Each rear wheel of a patient lift runs in a narrow steel housing at the end of a leg. The part wanted closes the housing's front and passes the wheel's load into the leg. Datum: the wheel's axle.

- Two side cheeks, inner faces 41.4 mm apart, have straight front edges 65 mm ahead of the axle, from 12 mm below to 94 mm above it.
- The leg, a 30 × 45 mm tube, is welded to the front, centred 65 mm above the axle. Its other end is welded shut against the leg's hinge yoke, and the tube has no vent of its own.
- A brake ledge, 30 mm wide and 6 mm thick, is welded behind, with its top at 38.5 mm.
- The brake pedal's nose rests on the upper edge, 94 mm above the axle.
- The wheel is 75 mm in diameter and must turn freely.
- The wheel carries 520 N.
- Quantity: 300 a year.

Cheeks and front could be one folded U, but its legs would be over 100 mm deep and only 41 mm apart, which leaves no room for the press tool. I make the front a separate rectangle and weld it between the cheeks.

It is 41.4 × 106 mm, laser-cut from S355, and fills the cheeks' front edges from end to end. The thickness is 4 mm. The wheel's 520 N acts 65 mm behind the leg's weld and makes 34 N m. That has to cross only about 5 mm of plate between the tube's side walls and the cheeks, so bending in the plate is small.

The plate's rear face lies 61 mm ahead of the axle, and the tread reaches 37.5 mm. That leaves 23.5 mm for the brake ledge. The upper edge is left straight as the pedal's rest. The only hole is a 6 mm vent into the tube, midway between the cheeks and 65 mm above the axle. Without it the leg, with both ends welded all round, would be sealed, and its heated air would blow through the last of the weld. The vent gives the plate a way up: it belongs 29 mm below the upper edge. Upside down it would lie only 17 mm above the axle, below the tube, and the leg would be sealed after all.

CAD program (OpenSCAD, mm):

```openscad
// Wheel front. y runs up from the axle's height, and z forward from the plate's rear face, 61 mm ahead of the axle.

$fn = 96;

housing_front_t = 4;
axle_pin_l = 41;
housing_gap = axle_pin_l + 0.4;  // room for the paint, and to slide the pins in
housing_under = 12;
housing_top = 94;
vent = 6;  // for welding the closed leg: on the middle of its tube
vent_up = 65;
eps = 0.01;

// Welded between the two cheeks, as a U so deep won't fold
difference() {
    translate([-housing_gap / 2, -housing_under, 0])
        cube([housing_gap, housing_under + housing_top, housing_front_t]);
    translate([0, vent_up, -eps])
        cylinder(d = vent, h = housing_front_t + 2 * eps);  // vent
}
```
